- Ties the top of a tall battery cabinet to a house wall so that it cannot tip forward.
- Datum: the axis of an M6 bolt in the cabinet's flat back, on which the bracket turns by hand.
- While the cabinet is rolled about, the bracket lies sideways within the back. The next bracket's bolt is 160 away, and its bracket lies toward this one.
- Installed, it stands upright. The cabinet's top is 30 above the bolt. The wall screw, up to 8 mm, must be reached from above the cabinet, and its hole may be drilled 5 off to either side.
- The back must stay at least 10 off the wall for its air vents. The bolt head with its washer stands 4.5 above the bracket.
- Load: 100 N, pulling the screwed end straight toward the wall.
- Indoors; 4,000 a year.

The bracket has to lie flat on the cabinet at one end and on the wall at the other, so it is a Z. I cut it by laser from 1.9 mm S235, fold it and powder-coat it.

A 45 degree crank starts 20 above the bolt and brings the far face out to 12. That sets the air gap and leaves about 5.5 between bolt head and wall. The wall slot sits 50 above the bolt, so 20 above the cabinet's top, where a driver reaches it. It is 20 x 9 and lies across, which lets an 8 mm screw sit 6 off to either side.

The bracket is 50 wide. Its weakest section is at the 6.6 bolt hole: 100 N x 50 mm on 43.4 x 1.9²/6 = 26 mm³ gives 190 MPa of 235. Half the width would yield.

It reaches 63 from the bolt, so two of them turned inward clear each other by 34. Corners are rounded to 6 for the hands that turn it.

The part in FreeCAD (millimetres):

```python
"""Wall bracket. Against tipping. It lies turned in while the cabinet is rolled about; turned up, it takes a wall screw above the roof and keeps the vents off the wall.

Drawn lying down: the origin is on the bolt's axis at the cabinet's back, x runs up toward the wall screw as installed, and z runs out to the wall.
"""

import math

import FreeCAD as App
import Part
from FreeCAD import Vector

THIN = 1.52
WALL = 1.9
MEDIUM = 2.28
THICK = 3.04
BEND = {THIN: 2, WALL: 2, MEDIUM: 2.5, THICK: 3.5}
CLEAR = {3: 3.4, 4: 4.5, 6: 6.6, 8: 9}
WALL_GAP = 12
BRACKET_W, BRACKET_END, BRACKET_KNEE, BRACKET_REACH, BRACKET_SLOT = 50, 13, 20, 50, (20, 9)


def outline(corners):
    """A polygon of (point, radius) corners; a radius above zero rounds that corner."""
    rounded = []
    for i, (point, radius) in enumerate(corners):
        if not radius:
            rounded.append((point, None, point))
            continue
        back = (corners[i - 1][0] - point).normalize()
        ahead = (corners[(i + 1) % len(corners)][0] - point).normalize()
        half = back.getAngle(ahead) / 2
        length = radius / math.tan(half)
        middle = point + (back + ahead).normalize() * (radius / math.sin(half) - radius)
        rounded.append((point + back * length, middle, point + ahead * length))
    edges = []
    for (start, middle, end), following in zip(rounded, rounded[1:] + rounded[:1]):
        if middle is not None:
            edges.append(Part.Arc(start, middle, end).toShape())
        edges.append(Part.LineSegment(end, following[0]).toShape())
    return Part.Face(Part.Wire(edges))


def folded(path, t, y):
    """Section of bent sheet: one face follows the path, and the metal lies to its left."""
    radius = BEND[t]
    normal = Vector(0, -1, 0)
    path = [Vector(x, y, z) for x, z in path]
    ways = [(b - a).normalize() for a, b in zip(path, path[1:])]
    near, far = [], []
    for point, before, after in zip(path, [ways[0], *ways], [*ways, ways[-1]]):
        mitre = point + normal.cross(before + after) * (t / (1 + before.dot(after)))
        turn = before.cross(after).dot(normal)
        if turn > 0:
            radii = (radius + t, radius)
        elif turn < 0:
            radii = (radius, radius + t)
        else:
            radii = (0, 0)
        near.append((point, radii[0]))
        far.append((mitre, radii[1]))
    return outline(near + far[::-1])


def holes(shape, z, spots, d, reach=5):
    """Cuts round holes to both sides of the height z."""
    return shape.cut([Part.makeCylinder(d / 2, 2 * reach, Vector(x, y, z - reach)) for x, y in spots])


def slots(shape, z, spots, size, rotation=0, reach=5):
    """Cuts round-ended slots to both sides of the height z."""
    length, width = size
    r = width / 2
    c = length / 2 - r
    a, b = Vector(-c, -r, -reach), Vector(c, -r, -reach)
    d, e = Vector(c, r, -reach), Vector(-c, r, -reach)
    wire = Part.Wire([
        Part.LineSegment(a, b).toShape(),
        Part.Arc(b, Vector(c + r, 0, -reach), d).toShape(),
        Part.LineSegment(d, e).toShape(),
        Part.Arc(e, Vector(-c - r, 0, -reach), a).toShape(),
    ])
    tools = []
    for x, y in spots:
        slot = Part.Face(wire).extrude(Vector(0, 0, 2 * reach))
        slot.Placement = App.Placement(Vector(x, y, z), App.Rotation(Vector(0, 0, 1), rotation))
        tools.append(slot)
    return shape.cut(tools)


rise = WALL_GAP - WALL
path = [(-BRACKET_END, 0), (BRACKET_KNEE, 0), (BRACKET_KNEE + rise, rise), (BRACKET_REACH + BRACKET_END, rise)]
bracket = folded(path, WALL, -BRACKET_W / 2).extrude(Vector(0, BRACKET_W, 0))

# The upright edges at the four outer corners
ends = [
    e for e in bracket.Edges
    if abs(abs(e.CenterOfMass.y) - BRACKET_W / 2) < 0.001
    and (e.CenterOfMass.x < -BRACKET_END + 0.001 or e.CenterOfMass.x > BRACKET_REACH + BRACKET_END - 0.001)
]
bracket = bracket.makeFillet(6, ends)
bracket = holes(bracket, 0, [(0, 0)], CLEAR[6])
bracket = slots(bracket, rise, [(BRACKET_REACH, 0)], BRACKET_SLOT, 90)

result = bracket
Part.show(result)
```
